- Body and chassis of an under-vehicle robot, 100 a year. Datum (mm): robot's centre on the floor, front −y.
- Four wheel axes at 45°, z 52: 24 mm bearings and 39 mm drive mounts (four M3 on 33) at corner faces 176 out.
- Camera-drum cheeks: M3 through the front, x ±43, z 35/55/75; drum radius 36, axis at y −138, z 63.
- Top camera (0, 107.5), lamps (±47, 107.5); front lamps (±59.5, z 60).
- Hung at z 91 on M3: boards (±48, ±41/±67), (±96.5/±122.5, ±38); radios (±94/±130, 63.5); battery (±86, ±14).
- Rear (x, z): M16 (−36, 43); M12 (40, 43), (36, 67), (−47, 70); M8 (17, 72); aerials (−27, 65), (−9, 65), (3, 47).
- Handle: M5, x −155, y ±45.5, z 58. Bottom cover: z 27.
- Loads: 2.3 kN on a wheel bearing, 30 N on top. Rain.
- Room: 440 square, 130 high.

Four bearing seats, a sealed room and dozens of fixing points must stay in line, so I make them one piece. At 100 a year a casting tool doesn't pay; the shell is milled from a 310 x 296 x 75 mm block of 6061-T6 and anodised.

The corner walls are 6.5 mm thick round the drives. A 2 mm deep register centres each mount and leaves 4 mm of bearing seat behind its lead-in, which 2.3 kN presses with 2300/(24 × 4) = 24 MPa. Elsewhere thickness is only weight: the side walls are undercut to 2.5 mm, and the deck is 2 mm.

Boards and battery hang from bosses that end at z 91. Their threads are blind and stop at least 2 mm under the deck's surface, so none of these screws opens a way for water. The main pocket is 64 mm deep with 11 mm corners, which a stout 20 mm cutter can reach. A groove 2 mm wide and 1.1 mm deep in the rim takes the cover's sealing cord.

CAD program (CadQuery, mm):

```python
"""Shell."""

import math
import cadquery as cq

HALF_W, HALF_L = 155, 148
CLEARANCE, COVER_T, DECK_Z = 25, 2, 102
RIM_Z = CLEARANCE + COVER_T
BEVEL = 10
STEP, STEP_AT = 10, 76  # each side steps in by a quarter circle before the corner
CORNER_CUT = 34
CORNER_SUM = HALF_W + HALF_L - 2 * STEP - CORNER_CUT  # x + y along a corner wall
CORNER_R = CORNER_SUM / math.sqrt(2)  # centre to a corner wall
NOTCH_X, NOTCH_Y, NOTCH_R = 34.5, -97.5, 3
RING_D, RING_W, RING_DEPTH = 125, 1.5, 0.5
WALL, CORNER_WALL, DECK_T = 4, 6.5, 2
SIDE_WALL, BAY_Z, BAY_L, BAY_R = 2.5, 38, 156, 16.5  # the side walls are undercut above the cover screws
BAY_X, CORNER_BAY_Z = 56, 77  # so are the set-back walls beside the corners, and the corner walls above the motor mounts
CEILING_Z = DECK_Z - DECK_T
BOSS_Z, BOSS_D, LEDGE = 91, 7, 11
ROOM_R, CEILING_R = 11, 8.5  # inside corners
PAD_X, PAD_Y, PAD_GAP_X = 62, 90, 25.5  # solid pad under the top lamps and camera, pocketed between them
GROOVE_W = 2
GROOVE_DEPTH = 1.1
CORD_X = 44
CORD_BEND = 2.5
CORD_JOG = (-117.5, -112.5)  # y from where to where it swerves round a cheek's cover screw
SCREW_IN = 4.5  # cover screws from the edge
COVER_SCREWS = [(sx * x, sy * y) for x, y in ((71, HALF_L - SCREW_IN), (HALF_W - SCREW_IN, 71)) for sx in (1, -1) for sy in (1, -1)]
COVER_SCREWS += [(HALF_W - SCREW_IN, 0), (SCREW_IN - HALF_W, 0)]
PITCH = {2: 0.4, 2.5: 0.45, 3: 0.5, 4: 0.7, 5: 0.8}
CLEAR = {2: 2.4, 2.5: 2.9, 3: 3.4, 5: 5.5}
M3_DEPTH = 7.5
M2_DEPTH = 5.5
TOP_Y, TOP_LAMP_X = 107.5, 47
WINDOW_T, CAMERA_WINDOW_D, LAMP_WINDOW_D, WINDOW_PLAY = 1.5, 15, 21, 0.2
APERTURE_D, LEAD_IN = 13, 0.4  # a 120 degree view needs an aperture of 11.2
LENS_BORE, LENS_BORE_DEPTH = 15, 8.7
CAMERA_PITCH = 28
LAMP_BORE = 18
POST_PITCH = 26
LEAD_D = 3
STAR_LEAD_AT = 4.5
LAMP_X, LAMP_Z = 59.5, 60
BEZEL_PITCH = 20
HANDLE_Z = 58
HANDLE_SCREW_Y = 45.5
SHORT_ANTENNAS, LONG_ANTENNA = [(-27, 65), (-9, 65)], (3, 47)
SMA_HOLE = 6.5
SWITCH_AT, FUSE_AT, CHARGE_AT = (-36, 43), (40, 43), (36, 67)
VENT_AT, SIGNAL_AT = (-47, 70), (17, 72)  # breather and charge lamp
SWITCH_D, SOCKET_D, SIGNAL_D, PANEL_PLAY = 16, 12, 8, 0.2  # M16 x 1, M12 x 1 and M8 x 0.75 panel threads
VENT_D = 12
DOWEL_L = 8
CHEEK_X = 48.5
CHEEK_LAP = 4
CHEEK_SCREW_X, CHEEK_SCREW_Z = 43, (35, 55, 75)
LEDGE_SCREW = (45, -122)
LEDGE_TAP = 7
CHEEK_DOWEL, DOWEL_SLOT = (45, -112), (3.05, 4)  # a dowel in a slot of the ledge sets each cheek sideways
SEAL_X = NOTCH_X + CHEEK_LAP + GROOVE_W / 2
WHEELS = {"front left": (315, 356), "rear left": (45, 264), "rear right": (135, 271), "front right": (225, 88)}
WHEEL_R = 52
WALL_PCD = 33
REGISTER_D = 39
REGISTER_DEPTH = 2
WALL_SEAT = CORNER_WALL - REGISTER_DEPTH
MAIN_D = 24
BATTERY_W = 50
FOAM_FITTED = 2
TRAY_Y = BATTERY_W / 2 + FOAM_FITTED
TRAY_T = 1.5
BACKSTOP_X, BACKSTOP_D, BACKSTOP_PLAY, BACKSTOP_EDGE = 70, 6, 0.3, 1
TRAY_SCREWS = [(x, y) for x in (-86, 86) for y in (-14, 14)]
MAIN_HOLES = (96, 26)
MAIN_Y = 54
DRIVER_HOLES = (26, 76)
DRIVER_X = 109.5
BRIDGE_Y, HEAT_POST_D = 16, 14  # a post of the deck takes the heat of each H-bridge from the back of its board
GAP_PAD_FITTED = 1.2
RADIO_X = 112
RADIO_Y = 63.5
RADIO_PITCH = 36
SHELF_X, SHELF_Y = 123, 59  # the ledge reaches in over each radio's outer ear


def grid(width, length, x=0, y=0):
    return [(x + sx * width / 2, y + sy * length / 2) for sx in (-1, 1) for sy in (-1, 1)]


def polar(radius, degrees):
    return radius * math.cos(math.radians(degrees)), radius * math.sin(math.radians(degrees))


BOARD_BOSSES = [*grid(*MAIN_HOLES, y=MAIN_Y), *grid(*MAIN_HOLES, y=-MAIN_Y), *grid(*DRIVER_HOLES, x=DRIVER_X), *grid(*DRIVER_HOLES, x=-DRIVER_X)]
RADIO_BOSSES = [(s * RADIO_X + e * RADIO_PITCH / 2, RADIO_Y) for s in (1, -1) for e in (-1, 1)]
BOSSES = BOARD_BOSSES + RADIO_BOSSES + TRAY_SCREWS
BACKSTOPS = grid(2 * BACKSTOP_X, 2 * (TRAY_Y + TRAY_T + BACKSTOP_PLAY) + BACKSTOP_D)
HEAT_POSTS = grid(2 * DRIVER_X, 2 * BRIDGE_Y)
POST_SCREWS = [(s * TOP_LAMP_X, TOP_Y + e * POST_PITCH / 2) for s in (1, -1) for e in (-1, 1)]
CAMERA_HOLES = grid(CAMERA_PITCH, CAMERA_PITCH)
WALL_HOLES = [polar(WALL_PCD / 2, a) for a in (0, 90, 180, 270)]


def facing(x, y, z, way):
    """A place whose z axis points along "+X", "-Y" and so on."""
    turn = {"+Z": (0, 0, 0), "-Z": (0, 180, 0), "+X": (0, 90, 0), "-X": (0, -90, 0), "+Y": (-90, 0, 0), "-Y": (90, 0, 0)}
    return cq.Location((x, y, z), turn[way])


def axle(angle, out):
    """A place on a wheel's axis, so far from the centre: z points outward, x down."""
    return cq.Location((0, 0, 0), (0, 0, angle)) * cq.Location((out, 0, WHEEL_R), (0, 90, 0))


def within(places, points):
    """The points in the xy plane of each place."""
    return [place * cq.Location((x, y, 0)) for place in places for x, y in points]


def hole(part, places, d, depth):
    return part.pushPoints(places).hole(d, depth)


def tapped(part, places, size, depth):
    """A thread so deep, with two pitches of core hole under it; blind except for the front lamps' inner screws."""
    part = hole(part, places, size, depth)
    return hole(part, places, size - PITCH[size], depth + 2 * PITCH[size])


def lead_in(part, places, d):
    cone = cq.Solid.makeCone(d / 2 + LEAD_IN, d / 2 - 0.5, LEAD_IN + 0.5, cq.Vector(0, 0, 0), cq.Vector(0, 0, -1))
    return part.pushPoints(places).cutEach(lambda place: cone.moved(place), True)


def both_sides(points):
    return [*points, *[(-x, y) for x, y in reversed(points)]]


def four_corners(points):
    return both_sides([*points, *[(x, -y) for x, y in reversed(points)]])[::-1]


def rounded_rect(width, length, radius):
    return cq.Sketch().rect(width, length).vertices().fillet(radius)


def rounded_polygon(points, radius):
    return cq.Sketch().polygon([*points, points[0]]).vertices().fillet(radius)


def prism(sketch, z, height, taper=0):
    return cq.Workplane("XY", origin=(0, 0, z)).placeSketch(sketch).extrude(height, taper=taper)


def cutouts():
    """What is taken from the rectangle, each with its bevel: eight steps, four corners and the notch."""
    size, places = 100, []
    for sx, sy in grid(2, 2):
        for x, y in ((STEP_AT, HALF_L - STEP), (HALF_W - STEP, STEP_AT)):
            places.append((cq.Location((sx * (x + size / 2), sy * (y + size / 2), 0)), size, STEP))
        turn = cq.Location((0, 0, 0), (0, 0, math.degrees(math.atan2(sy, sx))))
        places.append((turn * cq.Location((CORNER_R + size / 2, 0, 0)), size, 1))
    places.append((cq.Location((0, NOTCH_Y - size / 2, 0)), 2 * NOTCH_X, NOTCH_R))
    shapes = []
    for place, width, radius in places:
        wall = prism(rounded_rect(width, size, radius), 0, DECK_Z - BEVEL)
        bevel = prism(rounded_rect(width + 2 * BEVEL, size + 2 * BEVEL, radius + BEVEL), DECK_Z, -BEVEL, taper=45)
        shapes += [wall.val().moved(place), bevel.val().moved(place)]
    return shapes


def room_plan():
    """The main pocket, thickened for the cover screws."""
    x, y, diagonal = HALF_W - WALL, HALF_L - WALL, CORNER_SUM - CORNER_WALL * math.sqrt(2)
    quarter = [(STEP_AT - 2 * STEP, y), (STEP_AT, y - STEP), (diagonal - y + STEP, y - STEP), (x - STEP, diagonal - x + STEP),
               (x - STEP, STEP_AT), (x, STEP_AT - 2 * STEP), (x, 15), (x - 7, 5)]
    return (
        rounded_polygon(four_corners(quarter), ROOM_R)
        .push([(0, NOTCH_Y + WALL / 2)])
        .rect(2 * (NOTCH_X + CHEEK_LAP), WALL, mode="s")
        .reset()
    )


def corner_bays(corner_wall):
    """The undercuts of one side that thin the set-back walls, and leave the corner walls so thick.."""
    x, y, diagonal = HALF_W - STEP - SIDE_WALL, HALF_L - STEP - SIDE_WALL, CORNER_SUM - corner_wall * math.sqrt(2)
    return rounded_polygon(
        [(BAY_X, -y), (diagonal - y, -y), (x, x - diagonal), (x, diagonal - x), (diagonal - y, y), (BAY_X, y)], BAY_R
    )


def ceiling_plan():
    """The pocket under the deck, inside the ledge that carries the bevel.."""
    x, y, diagonal = HALF_W - LEDGE, HALF_L - LEDGE - STEP, CORNER_SUM - LEDGE * math.sqrt(2)
    side = [(diagonal - y, y), (x - STEP, diagonal - x + STEP), (x - STEP, STEP_AT), (x, STEP_AT - 2 * STEP)]
    shelf = [side[0], (SHELF_X, diagonal - SHELF_X), (SHELF_X, SHELF_Y), (x, SHELF_Y)]
    half = [(PAD_X, PAD_Y), (PAD_X, y), *shelf, *[(a, -b) for a, b in reversed(side)], (CHEEK_X, -y), (CHEEK_X, NOTCH_Y + LEDGE)]
    return (
        rounded_polygon(both_sides(half)[::-1], CEILING_R)
        .push(both_sides([(PAD_GAP_X, PAD_Y)]))
        .slot(2 * (HALF_L - LEDGE - PAD_Y) - 2 * CEILING_R, 2 * CEILING_R, 90)
        .reset()
        .clean()
        .push([(a, b) for a, b in BOSSES if abs(a) < SHELF_X])
        .circle(BOSS_D / 2, mode="s")
        .push(BACKSTOPS)
        .circle(BACKSTOP_D / 2, mode="s")
        .push(HEAT_POSTS)
        .circle(HEAT_POST_D / 2, mode="s")
        .reset()
    )


def cord_line():
    """The middle of the cover seal: round the pocket, along the cheeks and behind the notch, inboard of every screw.."""
    side = [(SEAL_X, -HALF_L), (SEAL_X, CORD_JOG[0]), (CORD_X, CORD_JOG[1]), (CORD_X, NOTCH_Y + WALL / 2)]
    points = both_sides(side)
    outline = room_plan().faces().val().outerWire().offset2D(WALL / 2)[0]
    plan = (
        cq.Sketch()
        .face(outline)
        .polygon([*points, points[0]], mode="s")
        .vertices(cq.selectors.BoxSelector((-CHEEK_X, -HALF_L, -1), (CHEEK_X, 0, 1)))
        .fillet(CORD_BEND)
        .reset()
    )
    return plan.faces().val().outerWire()


def cord_band(width):
    line = cord_line()
    return cq.Sketch().face(line.offset2D(width / 2)[0]).face(line.offset2D(-width / 2)[0], mode="s")


shell = (
    cq.Workplane("XY")
    .box(2 * HALF_W, 2 * HALF_L, DECK_Z - RIM_Z, centered=(True, True, False))
    .translate((0, 0, RIM_Z))
    .faces(">Z")
    .edges()
    .chamfer(BEVEL)
)
for cutout in cutouts():
    shell = shell.cut(cutout)
ring = (
    cq.Workplane("XY", origin=(0, 0, DECK_Z))
    .circle((RING_D + RING_W) / 2)
    .circle((RING_D - RING_W) / 2)
    .extrude(-RING_DEPTH)
)
shell = shell.cut(ring)

# Pockets and seal groove, from below
shell = shell.cut(prism(room_plan(), RIM_Z, BOSS_Z - RIM_Z))
shell = shell.cut(prism(rounded_rect(2 * (HALF_W - SIDE_WALL), BAY_L, BAY_R), BAY_Z, BOSS_Z - BAY_Z))
for z, corner_wall in ((BAY_Z, CORNER_WALL), (CORNER_BAY_Z, SIDE_WALL)):
    bays = prism(corner_bays(corner_wall), z, BOSS_Z - z)
    shell = shell.cut(bays).cut(bays.mirror("YZ"))
shell = shell.cut(prism(ceiling_plan(), BOSS_Z, CEILING_Z - BOSS_Z))
shell = hole(shell, [facing(x, y, BOSS_Z, "-Z") for x, y in HEAT_POSTS], HEAT_POST_D + 2, GAP_PAD_FITTED)
shell = (
    shell.edges("%CIRCLE")
    .filter(lambda e: any(math.dist(e.arcCenter().toTuple(), (x, y, BOSS_Z)) < 0.01 for x, y in BACKSTOPS))
    .chamfer(BACKSTOP_EDGE)
)
shell = shell.cut(prism(cord_band(GROOVE_W), RIM_Z, GROOVE_DEPTH))
screws = [facing(x, y, RIM_Z, "-Z") for x, y in COVER_SCREWS] + [facing(x, y, BOSS_Z, "-Z") for x, y in BOSSES + POST_SCREWS]
shell = tapped(shell, screws, 3, M3_DEPTH)

# The ledge over the cheeks
shell = tapped(shell, [facing(x, y, BOSS_Z, "-Z") for x, y in both_sides([LEDGE_SCREW])], 3, LEDGE_TAP)
dowel_slots = (
    cq.Workplane("XY", origin=(0, 0, BOSS_Z))
    .pushPoints(both_sides([CHEEK_DOWEL]))
    .slot2D(DOWEL_SLOT[1], DOWEL_SLOT[0], 90)
    .extrude(DOWEL_L / 2 + 0.5)
)
shell = shell.cut(dowel_slots)

# Top lamps and camera
top_lamps = [(-TOP_LAMP_X, TOP_Y, DECK_Z), (TOP_LAMP_X, TOP_Y, DECK_Z)]
shell = hole(shell, top_lamps, LAMP_WINDOW_D + WINDOW_PLAY, WINDOW_T)
shell = hole(shell, top_lamps, LAMP_BORE, DECK_Z - BOSS_Z)
shell = lead_in(shell, [facing(s * TOP_LAMP_X, TOP_Y, BOSS_Z, "-Z") for s in (1, -1)], LAMP_BORE)
shell = hole(shell, [(0, TOP_Y, DECK_Z)], CAMERA_WINDOW_D + WINDOW_PLAY, WINDOW_T)
shell = hole(shell, [(0, TOP_Y, DECK_Z)], APERTURE_D, DECK_Z - BOSS_Z)
camera = [facing(0, TOP_Y, BOSS_Z, "-Z")]
shell = hole(shell, camera, LENS_BORE, LENS_BORE_DEPTH)
shell = tapped(shell, within(camera, CAMERA_HOLES), 2, M2_DEPTH)

# Corner walls
axles = [axle(angle, CORNER_R) for angle, _ in WHEELS.values()]
shell = hole(shell, axles, MAIN_D, CORNER_WALL)  # H7, for the F6901
shell = hole(shell, [axle(angle, CORNER_R - WALL_SEAT) for angle, _ in WHEELS.values()], REGISTER_D, REGISTER_DEPTH + 1)
shell = lead_in(shell, [place * facing(0, 0, -WALL_SEAT, "-Z") for place in axles], MAIN_D)
shell = hole(shell, within(axles, WALL_HOLES), CLEAR[3], CORNER_WALL)

# Front wall
shell = hole(shell, [facing(s * CHEEK_SCREW_X, -HALF_L, z, "-Y") for s in (1, -1) for z in CHEEK_SCREW_Z], CLEAR[3], WALL)
lamps = [facing(s * LAMP_X, -HALF_L, LAMP_Z, "-Y") for s in (1, -1)]
shell = hole(shell, within(lamps, [(0, -STAR_LEAD_AT)]), LEAD_D, 2 * WALL)
# the inner thread, at x 49.5, passes the 4 mm wall: thread locker on its screw keeps rain out
shell = tapped(shell, within(lamps, [(BEZEL_PITCH / 2, 0), (-BEZEL_PITCH / 2, 0)]), 2, M2_DEPTH)

# Rear wall
for places, d in (([*SHORT_ANTENNAS, LONG_ANTENNA], SMA_HOLE), ([SWITCH_AT], SWITCH_D + PANEL_PLAY), ([FUSE_AT, CHARGE_AT], SOCKET_D + PANEL_PLAY),
                  ([SIGNAL_AT], SIGNAL_D + PANEL_PLAY), ([VENT_AT], VENT_D)):
    shell = hole(shell, [facing(x, HALF_L, z, "+Y") for x, z in places], d, WALL)

# Handle
shell = hole(shell, [facing(-HALF_W, s * HANDLE_SCREW_Y, HANDLE_Z, "-X") for s in (1, -1)], CLEAR[5], SIDE_WALL)

result = shell
```
